A servo motor's stator core, 63 mm long, is stacked from sheets and shrunk into a 108 mm aluminium bore, where a 4 mm dog reaches in to a radius of 52.3 mm and keys it. Seen from the rear and counted anticlockwise from the right, the dog sits at 225° and the hole for the winding's leads at -15°, where the middle of a tooth must face it. Inside runs a six-pole rotor of 62.2 mm at 3,300 rpm, its four magnet rows stepped by 5° each, with about 0.9 T in the air gap; a bearing of 62 mm must pass through the bore. Three phases of three equal coils are drawn in from the bore, each with 42 turns of 1.12 mm wire in 0.25 mm liners, and the stack is welded along its outside. The plant builds 2,000 motors a year.

Three pole pairs at 3,300 rpm give 165 Hz, so the sheet is 0.35 mm M270-35A. That makes 180 sheets a motor and 360,000 a year, work for a progressive die.

- Nine coils have 18 sides, hence 18 slots. Their 20° pitch is what four steps of 5° average out.
- The 63 mm bore leaves 0.4 mm of air and passes the bearing.
- Teeth are parallel, 5.8 mm wide. At an 11 mm pitch they carry 0.9 × 11 / 5.8 = 1.7 T, near the steel's useful limit.
- Each slot has about 92 mm² behind the tooth tips. The copper, 41 mm², fills 45 % and leaves room for liner and wedge.
- Slot mouths are 2.4 mm, wide enough to draw in the wire.
- The outside is 108.09 mm for the shrink fit. Three notches of 2 mm radius keep the welds below it, and a 4.2 mm keyway takes the dog.

CAD program (CadQuery, mm):

```python
"""Stator lamination."""

from math import cos, pi, radians, sin, tan
import cadquery as cq

LOCK_ANGLE = 225
DOG_D = 4
LEAD_ANGLE = -15
STATOR_D = 108
STATOR_BORE = 63
SHEET = 0.35
SHRINK = 0.09
SLOTS = 18
TOOTH_W = 5.8
SLOT_MOUTH = 2.4
SLOT_PITCH = 360 / SLOTS
TIP_R, SLOT_TOP, SLOT_BOTTOM, SLOT_CORNER = 32.4, 33.3, 45, 1.5
STATOR_ANGLE = LEAD_ANGLE - SLOT_PITCH / 2
NOTCH_R, NOTCH_ANGLES = 2, [SLOT_PITCH / 2 + a for a in (60, 180, 300)]  # they take the welds
KEYWAY_W, KEYWAY_FLOOR = DOG_D + 0.2, 52.3


def polar(r, angle):
    return (r * cos(radians(angle)), r * sin(radians(angle)))


def slot_side(x, inset=0.0):
    """Half the slot's width at x, between parallel-sided teeth."""
    return x * tan(pi / SLOTS) - (TOOTH_W / 2 + inset) / cos(pi / SLOTS)


def mirrored(half):
    return half + [(x, -y) for x, y in reversed(half)]


SLOT = mirrored([
    (STATOR_BORE / 2 - 1, SLOT_MOUTH / 2),
    (TIP_R, SLOT_MOUTH / 2),
    (SLOT_TOP, slot_side(SLOT_TOP)),
    (SLOT_BOTTOM, slot_side(SLOT_BOTTOM)),
])


def make_stator_lamination():
    slot = (
        cq.Workplane("XY")
        .polyline(SLOT).close()
        .extrude(SHEET)
        .edges("|Z").edges(">X").fillet(SLOT_CORNER)
    )
    slots = (
        cq.Workplane("XY")
        .polarArray(0, 0, 360, SLOTS)
        .eachpoint(lambda loc: slot.val().moved(loc))
    )
    notches = (
        cq.Workplane("XY")
        .pushPoints([polar(STATOR_D / 2, a) for a in NOTCH_ANGLES])
        .circle(NOTCH_R)
        .extrude(SHEET)
    )
    keyway = (
        cq.Workplane("XY")
        .box(STATOR_D / 2 + 0.5 - KEYWAY_FLOOR, KEYWAY_W, SHEET, centered=(False, True, False))
        .translate((KEYWAY_FLOOR, 0, 0))
        .rotate((0, 0, 0), (0, 0, 1), LOCK_ANGLE - STATOR_ANGLE)
    )
    return (
        cq.Workplane("XY")
        .circle((STATOR_D + SHRINK) / 2)
        .circle(STATOR_BORE / 2)
        .extrude(SHEET)
        .cut(slots)
        .cut(notches)
        .cut(keyway)
    )


result = make_stator_lamination()
```
